A hollow, hard-chromed rod of 50.73 mm slides 30 mm back and forth, 100,000 times a year, in two aluminium glands, and each gland needs a bearing for it. The gland's seat is 57.00 mm in diameter and 26 mm deep, with a shoulder at its end and the rod's seal just beyond; the overhung load presses the rod sideways with up to 300 N, and the running play must stay between 0.03 and 0.12 mm. The bearing may not come loose when the unit is baked at 120 °C; 120 are needed each year.

Chrome on tin bronze runs well at low load, and 300 N over 50.8 × 26 mm is only 0.2 MPa. I turn the bush from CuSn12 and press it in, so that it needs no other fastening.

The outside is 57.08 mm, 0.08 mm tight. Aluminium grows more than bronze: over 100 K the seat gains about 0.03 mm on the bush, so the fit still grips in the bake.

Pressing closes the bore, so it is turned to 50.85 mm and ends near 50.80. That leaves about 0.07 mm on the rod, the middle of the allowed play, and saves reaming after fitting. Both diameters have to be held closely for this to work.

The bush fills the 26 mm seat. All four edges have 0.5 mm chamfers, which lead it into the gland and the rod into it.

CAD program (OpenSCAD, mm):

```openscad
// Rod bush.

$fn = 96;

EDGE = 0.5;
BUSH_D = 57.08;
BUSH_BORE = 50.85;
BUSH_L = 26;

// Half section of a round piece with all four corners chamfered.
module band(inner, outer, height, edge) {
    polygon([
        [inner / 2 + edge, 0],
        [outer / 2 - edge, 0],
        [outer / 2, edge],
        [outer / 2, height - edge],
        [outer / 2 - edge, height],
        [inner / 2 + edge, height],
        [inner / 2, height - edge],
        [inner / 2, edge]
    ]);
}

rotate_extrude()
    band(BUSH_BORE, BUSH_D, BUSH_L, EDGE);
```
